This is the upper jaw of a 3,200 mm hand folding machine: it presses sheet down along the bend with up to 10 kN, outdoors, and short flanges are folded back over it to 150 degrees. Measured from the bend edge on the sheet's plane, eight pairs of arms at 410 mm pitch rest on it 41 mm up, with M6 screws 97 and 117 mm back and 46 mm each side of each pair's middle; a slitter needs a 6 mm round bead centred 72 mm back and 44 mm up, on a stem rising rearwards at 60 degrees, with a groove 4 mm wide and 2.5 mm deep in its front flank for a keeper. The slitter's front rollers run 23 to 31 mm back, and need a plain face there, on a line that rises rearwards at 30 degrees from the bend edge. A wrapped stainless edge 0.5 mm thick and a 13 mm measuring tape also sit on it, and 2,000 are needed a year.

Jaw, slitter track and mounting flange all run the full length, so one extrusion gives all of them and leaves only 32 holes to drill. It is 6061-T6, anodised black.

The upper face follows a line that rises at 30 degrees from the bend edge, so a short flange folded to 150 degrees clears it by about 3 mm. Nearer the edge the nose is sharper, at 20 degrees, which leaves room for a little overbend. A ledge 16 mm back covers the end of the stainless edge, and a heel 28 mm back takes its other side.

Behind the slope the bar runs out into an 8 mm flange, 33 to 41 mm above the sheet, on which the arms sit. Three low ribs stand under the flange beside the screw heads. The tape lies in a recess 0.5 mm deep, so the 0.3 mm tape lies below the surface. Four shallow flutes run behind it.

The model, in OpenSCAD:

```openscad
// Clamp bar. The upper jaw, with the slitter's track on its back.

$fn = 96;
eps = 0.1;

LENGTH = 3200;
M6_CLEARANCE = 6.6;
FRAME_COUNT = 8;
FRAME_PITCH = 410;
FRAME_X = [for (i = [0 : FRAME_COUNT - 1]) (i - (FRAME_COUNT - 1) / 2) * FRAME_PITCH];
LINER = 0.5;
NOSE_RADIUS = 2;
JAW_GAP = 0.25;  // less than the thinnest sheet
NOSE_ANGLE = 20;
CLAMP_FOOT = 28;
HEEL_ANGLE = 115;
HEEL_HEIGHT = 4.5;
SLOPE_START = [19, 11];
SLOPE_ANGLE = 30;
BAR_KNEE = 76;
BAR_REAR = 127;
BAR_UNDERSIDE = 33;
// under the flange, beside the screws' heads
BAR_RIB = 2.5;
BAR_RIB_PITCH = 17.5;
BAR_RIB_COUNT = 3;
TRACK_CENTRE = [72, 44];
TRACK_RADIUS = 3;
TRACK_TILT = 60;
TRACK_ROOT = 12;
// a groove under the track's bead takes the slitter's keeper
UNDERCUT_AT = -3;
UNDERCUT_WIDTH = 4;
UNDERCUT_DEPTH = 2.5;
UNDERCUT_RADIUS = 0.4;
NOSE_STRIP_END = 26.5;
RECESS_PLAY = 0.2;
FLUTE_AT = 37;
FLUTE_PITCH = 4.5;
FLUTE_COUNT = 4;
FLUTE_RADIUS = 1.3;
FLUTE_DEPTH = 0.8;
RULE_AT = 19;
RULE_RECESS = 0.5;
RULE_WIDTH = 13;
ARM_BOTTOM = 41;
ARM_SCREW_X = 46;
ARM_SCREW_Y = [97, 117];
SIDES = [-1, 1];

// The point that lies so far along a slanted line, and so far to its left.
function step(start, angle, along, aside = 0) =
    start + along * [cos(angle), sin(angle)] + aside * [-sin(angle), cos(angle)];

function on_slope(along, above = 0) = step(SLOPE_START, SLOPE_ANGLE, along, above);

// From the corner in which the nose strip's two outer faces would meet.
function on_nose(along, above = 0) =
    step([NOSE_RADIUS - NOSE_RADIUS / tan(NOSE_ANGLE / 2), JAW_GAP], NOSE_ANGLE, along, above);

function nose_corner(inset) =
    let (radius = NOSE_RADIUS - inset)
    [NOSE_RADIUS - radius / tan(NOSE_ANGLE / 2), JAW_GAP + inset, radius];

function clamp_heel(inset) =
    [CLAMP_FOOT - inset / tan((180 - HEEL_ANGLE) / 2), JAW_GAP + inset];

// The arc that rounds corner b on the way from a to c.
function corner_arc(a, b, c, radius) =
    let (
        way_in = (b - a) / norm(b - a),
        way_out = (c - b) / norm(c - b),
        turn = atan2(cross(way_in, way_out), way_in * way_out),
        side = sign(turn),
        centre = b - way_in * radius * tan(abs(turn) / 2)
            + side * radius * [-way_in[1], way_in[0]],
        start = atan2(way_in[1], way_in[0]) - 90 * side,
        count = max(2, ceil($fn * abs(turn) / 360))
    )
    [for (k = [0 : count])
        let (angle = start + turn * k / count)
        centre + radius * [cos(angle), sin(angle)]];

// A polygon whose corners with a third number are rounded to that radius.
module outline(corners) {
    n = len(corners);
    points = [for (corner = corners) [corner[0], corner[1]]];
    polygon([
        for (i = [0 : n - 1])
            for (p = len(corners[i]) == 2
                    ? [points[i]]
                    : corner_arc(points[(i + n - 1) % n], points[i], points[(i + 1) % n], corners[i][2]))
                p
    ]);
}

// The bead on its stem, with the undercut in one flank.
module track() {
    low = UNDERCUT_AT - UNDERCUT_WIDTH / 2;
    high = UNDERCUT_AT + UNDERCUT_WIDTH / 2;
    floor_at = TRACK_RADIUS - UNDERCUT_DEPTH;
    translate(TRACK_CENTRE)
        rotate(TRACK_TILT)
            outline([
                [-TRACK_ROOT, -TRACK_RADIUS],
                [TRACK_RADIUS, -TRACK_RADIUS, TRACK_RADIUS],
                [TRACK_RADIUS, TRACK_RADIUS, TRACK_RADIUS],
                [high, TRACK_RADIUS, UNDERCUT_RADIUS],
                [high, floor_at, UNDERCUT_RADIUS],
                [low, floor_at, UNDERCUT_RADIUS],
                [low, TRACK_RADIUS, UNDERCUT_RADIUS],
                [-TRACK_ROOT, TRACK_RADIUS]
            ]);
}

module ribs() {
    middle = (ARM_SCREW_Y[0] + ARM_SCREW_Y[1]) / 2;
    for (i = [0 : BAR_RIB_COUNT - 1])
        translate([middle + (i - (BAR_RIB_COUNT - 1) / 2) * BAR_RIB_PITCH, BAR_UNDERSIDE])
            hull()
                for (side = SIDES)
                    translate([0, side * BAR_RIB / 2])
                        circle(d = BAR_RIB);
}

module clamp_bar_section() {
    heel = clamp_heel(LINER);
    low = RULE_AT - RECESS_PLAY;
    high = RULE_AT + RULE_WIDTH + RECESS_PLAY;
    ledge = NOSE_STRIP_END + RECESS_PLAY;
    crest = on_slope((ARM_BOTTOM - SLOPE_START[1]) / sin(SLOPE_ANGLE));
    foot = [
        nose_corner(LINER),
        concat(heel, [1]),
        concat(step(heel, HEEL_ANGLE, HEEL_HEIGHT), [0.5])
    ];
    flange = [
        [BAR_KNEE, BAR_UNDERSIDE, 12],
        [BAR_REAR, BAR_UNDERSIDE, 1],
        [BAR_REAR, ARM_BOTTOM, 1],
        crest
    ];
    rule_recess = [
        on_slope(high),
        on_slope(high, -RULE_RECESS),
        on_slope(low, -RULE_RECESS),
        on_slope(low)
    ];
    nose_recess = [SLOPE_START, on_nose(ledge, RECESS_PLAY), on_nose(ledge, -LINER)];

    difference() {
        union() {
            outline(concat(foot, flange, rule_recess, nose_recess));
            track();
            ribs();
        }
        for (i = [0 : FLUTE_COUNT - 1])
            translate(on_slope(FLUTE_AT + i * FLUTE_PITCH, FLUTE_RADIUS - FLUTE_DEPTH))
                circle(FLUTE_RADIUS);
    }
}

difference() {
    rotate([90, 0, 90])
        linear_extrude(height = LENGTH, center = true)
            clamp_bar_section();
    for (x = FRAME_X, side = SIDES, y = ARM_SCREW_Y)
        translate([x + side * ARM_SCREW_X, y, BAR_UNDERSIDE - eps])
            cylinder(h = ARM_BOTTOM - BAR_UNDERSIDE + 2 * eps, d = M6_CLEARANCE);
}
```
